A toy spider's head has eight red eyes that light up. They should look like beads standing out of the face, and a child must not be able to pick them out. 100,000 sets of eyes are needed a year.

The datum is midway between two pegs inside the head, on the end face of their bosses; x is to the side, y forward, z up.

- Pegs: 1.55 mm diameter, 2 mm long, pointing down at x ±5, y 0.
- Round holes in the head shell, mirrored left and right: 6.0 mm at (6.7, 6.9), 3.6 mm at (11.9, 5.0), 2.4 mm at (15.3, 5.4), 2.6 mm at (14.7, 2.4).
- The shell's outer face lies about 4.5, 4.5, 2.7 and 5 mm above the datum at the middles of these holes. It is steep: in front of the 6.0 mm holes it ends in a land only 0.9 mm above the datum.
- Two 3 mm red lamps stand below at (±8.3, 4.7), with their tops at z -1.9.
- It goes in from inside the head.
- Indoor use, with falls from 1 m.

Eight loose beads would mean eight small parts to place and lose, so one piece carries all the eyes on a common bar behind the shell. The bar is wider than the holes, so no eye can be pulled out.

It is injection moulded in clear red polycarbonate, which passes the lamps' light and survives falls.

The bar is 1.2 mm thick and ends 0.7 mm above the lamps. Each eye is 0.35 mm smaller than its hole where its round crown begins, and at its middle rises above the face by a little more than half its diameter. The two large eyes would be solid lumps 5.65 mm across, slow to cool and likely to sink. They are cored from below to side walls of about 1.1 mm.

A 1.6 mm hole on one peg locates the piece. A slot 0.5 mm longer on the other stops it turning without fighting the peg spacing. The small gap round the pegs takes cement.

CAD program (CadQuery, mm):

```python
"""Eye lens, drawn in its place in the toy: the brief's datum is at (0, 58.5, 24.7), with the axes the same way."""

import math
import cadquery as cq

DRAFT = 0.7
PLATE = 1.2  # thickness of the bar
RIM = 15.4  # lower edge of the shells
PEG_D = 1.6
PEG_SLACK = 0.5  # one peg locates a piece and a second, in a slot so much longer, clocks it
HEAD = [(0, 70), (8, 69.8), (13.5, 68.3), (18, 66), (20.3, 61), (22.5, 56), (28, 49.5), (33, 43.5), (34, 37), (33.3, 31), (29.5, 27.5), (25, 24.6), (22, 21.5),
        (15.5, 17.7), (11, 19), (6.3, 22.3), (0, 22.7)]
HEAD_CROWN = (0, 47)
HEAD_H = 18
HEAD_FULL = 0.78
EYES = [(6.7, 65.4, 5.8), (11.9, 63.5, 3.4), (15.3, 63.9, 2.2), (14.7, 60.9, 2.4)]  # x, y, diameter
EYE_BAR_Z = 23.5
EYE_PEG_AT = (5, 58.5)
EYE_BAR = [(0, 65), (8, 65.5), (15.5, 64), (15.2, 60), (7, 56.3), (0, 56.3)]


def flipped(points):
    """The same points on the left side."""
    return [(-x, *rest) for x, *rest in points]


def both_sides(points):
    return [*points, *flipped(points)]


def whole(half):
    """The closed outline of which the right half is given."""
    return [*half, *flipped([p for p in reversed(half) if p[0]])]


def steps(start, end, count):
    return [start + (end - start) * k / (count - 1) for k in range(count)]


def lean(height, taper=DRAFT):
    return abs(height) * math.tan(math.radians(taper))


def knob(at, d, foot, top, taper=4.0, crown=None):
    """A round-topped stud, d across where its crown begins."""
    r, crown = d / 2, crown or 0.42 * d
    ball = (r**2 + crown**2) / (2 * crown)
    half = math.atan2(r, ball - crown) / 2
    return (
        cq.Workplane(cq.Plane(origin=(*at, 0), xDir=(0.6, 0.8, 0), normal=(0.8, -0.6, 0)))
        .moveTo(0, top)
        .lineTo(0, foot)
        .lineTo(r + lean(top - crown - foot, taper), foot)
        .lineTo(r, top - crown)
        .threePointArc((ball * math.sin(half), top - ball + ball * math.cos(half)), (0, top))
        .close()
        .revolve(360, (0, 0), (0, 1))
    )


def mound(outline, crown, z, height, full=0.65):
    """A smooth dome on a rounded outline, highest over crown; full runs from 0.55, an ellipse, to 0.9, nearly square."""
    profile = cq.Edge.makeBezier([cq.Vector(*p) for p in [(1, 0, 0), (0.975, full, 0), (full, 1, 0), (0, 1, 0)]])
    rings = []
    for u in steps(0, 0.93, 12):
        p = profile.positionAt(u)
        points = [cq.Vector(crown[0] + (x - crown[0]) * p.x, crown[1] + (y - crown[1]) * p.x, z + height * p.y) for x, y in outline]
        rings.append(cq.Wire.assembleEdges([cq.Edge.makeSpline(points, periodic=True)]))
    return cq.Solid.makeLoft(rings)


def top_of(body, x, y):
    """The height of a body's upper face."""
    line = cq.Edge.makeLine(cq.Vector(x, y, 0), cq.Vector(x, y, 100))
    return max(v.Z for v in line.intersect(body).Vertices())


def make_eye_lens():
    outline = whole(HEAD)
    skull = mound(outline[3:] + outline[:3], HEAD_CROWN, RIM, HEAD_H, HEAD_FULL)

    lens = cq.Workplane("XY", origin=(0, 0, EYE_BAR_Z)).polyline(whole(EYE_BAR)).close().extrude(PLATE)
    for x, y, d in both_sides(EYES):
        lens = lens.union(knob((x, y), d - 0.15, EYE_BAR_Z, top_of(skull, x, y) + 0.5 * d + 0.3, DRAFT, crown=0.46 * d))
    for x, y, _ in both_sides(EYES[:1]):  # the large eyes are cored out
        lens = lens.cut(knob((x, y), 3.3, EYE_BAR_Z, top_of(skull, x, y) + 1.6, 2))

    right, left = both_sides([EYE_PEG_AT])
    pegs = cq.Workplane("XY", origin=(0, 0, EYE_BAR_Z))
    lens = lens.cut(pegs.center(*right).circle(PEG_D / 2).extrude(PLATE))
    lens = lens.cut(
        cq.Workplane("XY", origin=(*left, EYE_BAR_Z)).slot2D(PEG_SLACK + PEG_D, PEG_D).extrude(PLATE)
    )
    top = EYE_BAR_Z + PLATE
    mouths = cq.selectors.BoxSelector((-7, 57, top - 0.1), (7, 60, top + 0.1), boundingbox=True)
    return lens.edges(mouths).chamfer(0.2)


result = make_eye_lens()
```
